- Job: returns the right half of a floor robot's floating front bumper after a knock.
- Datum: the robot's centre on the floor; x right, y forward, z up.
- Seat: a flat boss face at z = 52, with a 1.8 mm pilot hole for a 2.2 mm screw at (12.5, 139.5) and a peg of 2.35 mm, 1.4 high, at (12.5, 130).
- It presses on the bumper's smooth inner wall, an arc of radius 161.6 about the centre, at x near 60.
- Way out: a slot in the chassis wall from x = 30 to 56, with its floor at z = 53 and a roof at z = 63.
- Motion: the bumper moves 4 mm back and up to 3 mm aside, many thousands of times.
- Friction: the bumper weighs about 140 g and slides on a plastic skid; this spring and its left twin share the drag.
- After a knock from the side, the two springs also push the bumper back to the middle, along 45 degree vees that slide on two fixed pegs.
- Force: about 1 N at full stroke.
- Indoors, with dust and some damp.
- 100,000 a year.

A soft push over 4 mm in a flat slot suits a long leaf better than a coil, which would need a guide. I stamp it from 0.4 mm 301 strip, which is springy as rolled and does not rust.

The foot lies flat on the boss, with 2.4 mm holes for screw and peg, so that it cannot turn. It bends up into a blade 3 mm high, which stands on edge from z = 54.6 to 57.6 and clears the slot's floor by 1.6. At x = 23 the blade turns 12 degrees forward and ends near x = 59. The model shows it free; the resting wall presses its tip back by 4.1 mm.

About 41 mm is free to bend. The rate is 3 × 190,000 × 0.016 / 41³ = 0.132 N/mm, so the spring gives 0.54 N at rest and, 4 mm further back, 1.07 N at full stroke. The root then sees 44 N mm / 0.08 mm³ = 550 MPa, well under the 1000 MPa or so at which spring-hard 301 yields. Bends have an inner radius of 1.6, four times the thickness, so the hard strip does not crack.

The blade turns so far because a spring that is slack at rest does not bring the bumper fully home. With a friction coefficient of 0.3 the drag is 0.3 × 1.4 N = 0.42 N, or 0.21 N for each spring. A blade 6 mm high and turned 5 degrees also gives 1 N at full stroke, but it ends 0.1 mm short of the resting wall at 0.26 N/mm, and would stop the bumper 0.21 / 0.26 + 0.1 = 0.9 mm short.

A knock from the side asks for more: only 0.71 of the push acts along the vees, and both the pegs and the blades' tips rub. The wall slants 21 degrees where the tips slide, so at 0.3 they hold back 0.35 of the push and load the pegs by as much again. Dry, the bumper would need 0.42 / (0.71 × (0.65 − 0.3 × 1.35)) = 2.4 N, or 1.2 N from each spring. So the tips and the pegs get a dab of PAO grease for plastics when the bumper is fitted. At a coefficient of about 0.1 the tips hold back 0.12, and the bumper needs 0.42 / (0.71 × (0.88 − 0.1 × 1.12)) = 0.77 N, or 0.39 N from each spring. The 0.54 N at rest covers that.

CAD program (build123d, mm):

```python
"""Right bumper spring. Pushes the bumper forward."""

import math
from build123d import *

def polar(radius, angle, centre=(0, 0)):
    return centre[0] + radius * math.cos(math.radians(angle)), centre[1] + radius * math.sin(math.radians(angle))


DRAFT = 0.5
SMALL_CLEAR = 2.4
LEAF_SCREW, LEAF_Y, Z_LEAF, LEAF_THICK, LEAF_WIDE, LEAF_RADIUS = (12.5, 139.5), 147, 52, 0.4, 3, 1.6
LEAF_ROOT, LEAF_TAB, LEAF_KNEE, LEAF_ARM, LEAF_ANGLE, LEAF_BACK, LEAF_DOWEL = 8.5, 10, 23, 36.3, 12, 127, (12.5, 130)  # drawn free: the resting bumper presses the tip back by 4.1


def disc(diameter, at=(0, 0)):
    with BuildSketch() as sketch:
        with Locations(at):
            Circle(diameter / 2)
    return sketch.sketch


def profile(points):
    """A closed section; a point (x, y, "arc") is the middle of an arc between its neighbours."""
    edges = [Edge.make_three_point_arc(before, point[:2], after) if len(point) == 3 else Edge.make_line(point, after)
             for before, point, after in zip(points[-1:] + points[:-1], points, points[1:] + points[:1]) if len(after) == 2]
    with BuildSketch() as sketch:
        add(Face(Wire(edges)))
    return sketch.sketch


def prism(outline, z0, z1, taper=DRAFT):
    """An outline drawn at z0 and extruded to z1; it narrows by the taper on its way."""
    way = (0, 0, 1 if z1 > z0 else -1)
    with BuildPart() as part:
        extrude(Pos(0, 0, z0) * outline, amount=abs(z1 - z0), dir=way)
        if taper:
            draft([face for face in part.faces() if abs(face.normal_at().Z) < 0.5], Plane((0, 0, z0), z_dir=way), taper)
    return part.part


def prisms(outlines, z0, z1, taper=DRAFT):
    return [prism(face, z0, z1, taper) for outline in (outlines if isinstance(outlines, list) else [outlines]) for face in outline.faces()]


def pad(outlines, z0, z1, taper=DRAFT):
    add(prisms(outlines, z0, z1, taper))


def pocket(outlines, z0, z1, taper=DRAFT):
    add(prisms(outlines, z0, z1, taper), mode=Mode.SUBTRACT)


def holes(spots, diameter, z0, z1, taper=0):
    pocket([disc(diameter, at) for at in spots], z0, z1, taper)


def along_x(outline, x0, x1):
    """A section (y, z) extruded along x."""
    return Plane.YZ * prism(outline, x0, x1, 0)


def mirrored(shape, about=Plane.YZ):
    with BuildPart() as part:
        add(shape)
        mirror(about=about, mode=Mode.REPLACE)
    return part.part


side = 1

t, r = LEAF_THICK, LEAF_RADIUS
low = Z_LEAF + t + r
with BuildPart() as part:
    bend = (LEAF_Y - t - r, low)
    foot = profile([(LEAF_BACK, Z_LEAF), (bend[0], Z_LEAF), (*polar(r + t, -45, bend), "arc"), (LEAF_Y, low), (LEAF_Y, low + 1), (LEAF_Y - t, low + 1), (LEAF_Y - t, low),
                    (*polar(r, -45, bend), "arc"), (bend[0], Z_LEAF + t), (LEAF_BACK, Z_LEAF + t)])
    add(along_x(foot, LEAF_ROOT, LEAF_ROOT + LEAF_TAB))
    knee, turn = (LEAF_KNEE, LEAF_Y + r), LEAF_ANGLE - 90
    blade = profile([(LEAF_ROOT, LEAF_Y - t), (LEAF_KNEE, LEAF_Y - t), (*polar(r + t, LEAF_ANGLE / 2 - 90, knee), "arc"), polar(r + t, turn, knee),
                     polar(LEAF_ARM, LEAF_ANGLE, polar(r + t, turn, knee)), polar(LEAF_ARM, LEAF_ANGLE, polar(r, turn, knee)),
                     polar(r, turn, knee), (*polar(r, LEAF_ANGLE / 2 - 90, knee), "arc"), (LEAF_KNEE, LEAF_Y), (LEAF_ROOT, LEAF_Y)])
    pad(blade, low + 0.6, low + 0.6 + LEAF_WIDE, 0)
    holes([LEAF_SCREW, LEAF_DOWEL], SMALL_CLEAR, Z_LEAF, Z_LEAF + t)

result = part.part if side > 0 else mirrored(part.part)
```
